LEDs behind a drone's nose must light its grille, headlamps and light line. This part carries the light, and also ties the nose to the body.

Datum in mm: x from the centre plane, y toward the tail, z up.

- The nose follows a plan outline with corners at (0, -79.8), rounded to radius 100, and at (±15.8, -77.9) and (±27.9, -70.2), rounded to radius 4. Its wall lies 0.25 to 1.5 inside that.
- Its openings: eight slots 1.45 x 6 at x ±2.8, ±5.6, ±8.4 and ±11.2, centred on z 43.2; two lamps 2.8 x 3.4 at (±24.2, z 40.4), each in a wider recess 0.3 deep in the nose's outer face; and a line 1.5 high from z 37.5 under the grille, up beside it and out to x ±25.6 at z 44.7 to 46.2.
- The LED board, 29 x 8 x 1, has its front face at y -71.4 and 1.6 holes at (±9, z 41.5).
- Body lugs 1.3 thick stand 0.1 behind the board, with matching slots that are open above.
- 100,000 a year.

Eleven openings need filling, and eleven loose lenses would each have to be placed and glued. One translucent white PC moulding does it. It is a curved plate 1.25 mm thick, with a bar for each opening; bars and posts all lie along y, so that the mould opens that way.

The headlamps begin 8 mm beyond the LED board's ends, and the middle of each one's back is at y -69.2, 2.2 mm behind the board's front face. LEDs that look forward reach them only by scattered light. The same goes for the light line's outer 5 mm at each side, since beyond x ±20.7 the plate's back lies behind the board's front face. So the board's designer is asked to add a side-looking LED at each end, on the front face and flush with the edge, at most 4 mm long along that edge, 2 mm wide and 1 mm high. The board still lacks them, and must get them before this part is made. From there the middle of the headlamp's back lies 9.7 mm outward and 2.7 mm to the rear. That is 16° off the LED's axis, well within the 60° to each side that such LEDs commonly light, and the white plastic spreads the light forward. This part leaves them room: at the board's ends the plate's back is 3.8 mm ahead of the board, and the posts stop 3.7 mm short of those ends.

The plate leaves 0.1 mm to the nose's inner face for cement. The bars have 0.1 mm of play on each side and end 0.1 mm below the nose's outer face, so knocks land on the nose and not on the lens. The headlamps' bars stand 0.2 mm above the floor of their recesses, still 0.1 mm below the face around, so only something smaller than the recess can strike them.

Two posts, 3.4 mm across at the board, reach back to its front face. A 1.4 x 6 mm screw from behind passes lug and board and has 3.6 mm left to grip in the post. The same two screws thus hold board, diffuser and nose.

CAD program (CadQuery, mm):

```python
"""Diffuser."""

import math
import cadquery as cq

DRAFT = 1.0
FINE_PILOT = 1.1
FINE_BOSS = 3.4
GLUE, PLAY = 0.1, 0.1  # bond line; room on each side of a moulded fit
HULL = [(0, -79.8, 100), (15.8, -77.9, 4), (27.9, -70.2, 4), (30.3, -52, 80), (30.6, -27.5, 7), (21.8, -20.5, 5), (19.8, 6, 200), (19.3, 52.4, 4), (0, 54.7, 110)]
GRILLE_PITCH, GRILLE_W, GRILLE_LOW, GRILLE_TOP = 2.8, 1.45, 40.2, 46.2
LIGHT_STRIP = [(0, 37.5), (14.4, 37.5, 1), (16.6, 41, 3), (17.4, 44.7, 0.8), (25.6, 44.7, 0.5), (25.6, 46.2, 0.5), (14.3, 46.2, 1), (13.1, 39, 0.5), (0, 39)]  # (x, z)
BOARD_T = 1.0
LAMP_HOLE = 9
FRONT_LAMP_Y = -70.4
FRONT_LAMP_Z = 41.5


def whole(half):
    """A symmetric outline from its right half; a point on the axis stays only if it is a rounded crown."""
    return [p for p in half if p[0] or len(p) > 2] + [(-p[0], *p[1:]) for p in half[::-1] if p[0]]


def outline(workplane, points, inset=0):
    """The closed outline of (x, y, corner radius), drawn in by inset."""
    spots = [cq.Vector(p[0], p[1], 0) for p in points]
    hand = math.copysign(1, sum(a.cross(b).z for a, b in zip(spots, spots[1:] + spots[:1])))
    corners = []
    for k, p in enumerate(spots):
        a = (p - spots[k - 1]).normalized()
        b = (spots[(k + 1) % len(spots)] - p).normalized()
        turn = math.atan2(a.cross(b).z, a.dot(b))
        bisector = cq.Vector(0, 0, 1).cross(a + b).normalized()
        p = p + bisector * (hand * inset / math.cos(turn / 2))
        r = max(points[k][2] - inset * hand * math.copysign(1, turn), 0.15)
        run = r * abs(math.tan(turn / 2))
        middle = p + bisector * math.copysign(r / math.cos(turn / 2) - r, turn)
        corners.append((p - a * run, middle, p + b * run))
    last = corners[-1][2]
    workplane = workplane.moveTo(last.x, last.y)
    for start, middle, end in corners:
        workplane = workplane.lineTo(start.x, start.y).threePointArc((middle.x, middle.y), (end.x, end.y))
    return workplane.close()


def hull(z0, z1, inset):
    return outline(cq.Workplane("XY", origin=(0, 0, z0)), whole(HULL), inset).extrude(z1 - z0)


def nose_lights(inset=0):
    """The light strip, the grille's eight slots and the two square lamps, drawn along y."""
    front = cq.Workplane("XZ", origin=(0, -69, 0))
    strip = outline(front, whole(LIGHT_STRIP), inset).extrude(13)
    slots = (
        cq.Workplane("XZ", origin=(0, -69, 0))
        .pushPoints([(k * GRILLE_PITCH, (GRILLE_TOP + GRILLE_LOW) / 2) for k in (-4, -3, -2, -1, 1, 2, 3, 4)])
        .rect(GRILLE_W - 2 * inset, GRILLE_TOP - GRILLE_LOW - 2 * inset)
        .extrude(13)
        .edges("|Y")
        .fillet(0.55 - inset)
    )
    lamps = (
        cq.Workplane("XZ", origin=(0, -69, 0))
        .pushPoints([(s * 24.2, 40.4) for s in (1, -1)])
        .rect(2.8 - 2 * inset, 3.4 - 2 * inset)
        .extrude(13)
        .edges("|Y")
        .fillet(0.5 - inset)
    )
    return strip.union(slots).union(lamps)


def diffuser_room():
    return hull(0, 80, 2.85)


def make_diffuser():
    """One translucent white moulding behind the nose, whose bars fill the lamp openings."""
    band = (
        cq.Workplane("YZ")
        .polyline([(-68, 37.1), (-68, 47), (-82, 46.8), (-82, 37.3)])
        .close()
        .extrude(26, both=True)
    )
    bars = nose_lights(PLAY).intersect(hull(30, 50, 0.35))
    lamp_spots = [(s * LAMP_HOLE, FRONT_LAMP_Z) for s in (1, -1)]
    boss_y = FRONT_LAMP_Y - BOARD_T
    bosses = (
        cq.Workplane("XZ", origin=(0, boss_y, 0))
        .pushPoints(lamp_spots)
        .circle(FINE_BOSS / 2)
        .extrude(76.6 + boss_y, taper=-DRAFT)
    )
    pilots = (
        cq.Workplane("XZ", origin=(0, -70, 0))
        .pushPoints(lamp_spots)
        .circle(FINE_PILOT / 2)
        .extrude(6)
    )
    return (
        hull(37, 47.1, 1.5 + GLUE)
        .intersect(band)
        .union(bars)
        .cut(diffuser_room())
        .union(bosses)
        .cut(pilots)
    )


result = make_diffuser()
```
